- One of two equal halves of the main frame of a push-along paint sprayer; the halves meet on the machine's centre line at front and rear.
- Datum: centre line and rear axle line. The engine's rubber mounts bolt down vertically 167.5 mm off centre, 172 and 520 mm ahead of the axle.
- Front steering housing: M10 bolts 52 mm off centre, fore and aft, through a cross run centred 867.5 mm ahead. The handle's upright bolts on in the same way, 195 mm behind.
- Sideways M10 bolts: 118 mm behind the axle, 485 and 605 mm ahead. Sideways M8 bolts: 710 and 738 mm ahead.
- Every one of these bolts runs in a spacer sleeve, 16 mm outside for M10 and 12 mm for M8.
- Load: a 35 kg power unit midway along a 734 mm wheelbase, shared by two sides, with 3 g over kerbs.
- Outdoors, wet. 4,000 a year.

The mounts and end bolts trace a U, so one tube bent twice makes the whole half, and the same piece turned over makes the other. I use S235 rectangular tube, 25 mm wide, 50 high, 2 mm wall, standing on edge.

The kerb load gives 515 N x 734/4 = 95 N·m per side. With the vertical 16.1 mm holes cut from top and bottom, the section modulus is about 1,900 mm³, so the stress is about 50 MPa. Stiffness and weldability matter more than strength here.

The bends have a 65 mm centre-line radius, 2.6 times the 25 mm depth being bent. They leave the end bolts on straight tube, and the hole 118 mm behind the axle ends 4 mm before the rear bend starts. Holes are 0.1 mm over the sleeves and drilled in a jig after bending, so their spacing does not depend on the bender. Each hole is closed by its sleeve, welded all round at both ends. I drill no spare holes for later fittings: an open 9 mm hole at mid-height would let water into the bare inside of the tube, where it could stand 18 mm deep. Paint protects the outside of the welded frame.

The model, in OpenSCAD:

```openscad
// Frame half. x runs out from the centre line, y rearward from the rear axle; z = 0 is the tube's mid-height, 94 mm above the axle line.

$fn = 96;
eps = 0.01;

SIDES = [-1, 1];  // the front engine mount, the rear one
SLEEVES = [[8, [12, 1.5]], [10, [16, 2.5]]];  // bolt, [outside diameter, wall]; welded through the tube wherever a bolt crosses both walls
function sleeve_hole(d) = SLEEVES[search(d, SLEEVES)[0]][1][0] + 0.1;
RAIL = [25, 50, 2, 4];  // width, height, wall, corner
RAIL_X = 167.5;
NOSE_Y = -867.5;
TAIL_Y = 195;
RAIL_BEND = 65;
RAIL_IN = RAIL_X - RAIL[0] / 2;
END_BOLT_X = 52;
BRACE_Y = 118;
CABLE_BOLTS_Y = [-710, -738];
DAMPER_Y = -346;
DAMPER_SPAN = 174;
ARM_Y = -545;
ARM_BOLTS = 60;

width = RAIL[0];
height = RAIL[1];
wall = RAIL[2];
corner = RAIL[3];

module section(width, height, corner) {
    offset(r = corner, $fn = 48)
        square([width - 2 * corner, height - 2 * corner], center = true);
}

// Runs a rounded rectangle along the frame's straights and bends;
// over lengthens it past the open ends at the centre line.
module bent(width, height, corner, over = 0) {
    bend_x = RAIL_X - RAIL_BEND;

    // tail and nose
    for (y = [TAIL_Y, NOSE_Y])
        translate([-over, y, 0])
            rotate([90, 0, 90])
                linear_extrude(height = bend_x + over + eps)
                    section(width, height, corner);

    // long rail
    translate([RAIL_X, TAIL_Y - RAIL_BEND + eps, 0])
        rotate([90, 0, 0])
            linear_extrude(height = TAIL_Y - NOSE_Y - 2 * RAIL_BEND + 2 * eps)
                section(width, height, corner);

    // bends: [centre y, start angle]
    for (b = [[TAIL_Y - RAIL_BEND, 0], [NOSE_Y + RAIL_BEND, -90]])
        translate([bend_x, b[0], 0])
            rotate([0, 0, b[1]])
                rotate_extrude(angle = 90, $fn = 192)
                    translate([RAIL_BEND, 0])
                        section(width, height, corner);
}

// Holes across the long rail, along x.
module cross_holes(ys, d) {
    for (y = ys)
        translate([RAIL_IN - eps, y, 0])
            rotate([0, 90, 0])
                cylinder(d = d, h = RAIL[0] + 2 * eps);
}

module end_holes() {
    translate([END_BOLT_X, TAIL_Y + width / 2 + eps, 0])
        rotate([90, 0, 0])
            cylinder(d = sleeve_hole(10), h = TAIL_Y - NOSE_Y + width + 2 * eps);
}

module damper_holes() {
    for (s = SIDES)
        translate([RAIL_X, DAMPER_Y + s * DAMPER_SPAN, 0])
            cylinder(d = sleeve_hole(10), h = height + 2 * eps, center = true);
}

module half() {
    difference() {
        bent(width, height, corner);
        bent(width - 2 * wall, height - 2 * wall, corner - wall, over = 1);
        cross_holes([BRACE_Y, ARM_Y - ARM_BOLTS, ARM_Y + ARM_BOLTS], sleeve_hole(10));
        cross_holes(CABLE_BOLTS_Y, sleeve_hole(8));
        end_holes();
        damper_holes();
    }
}

half();
```
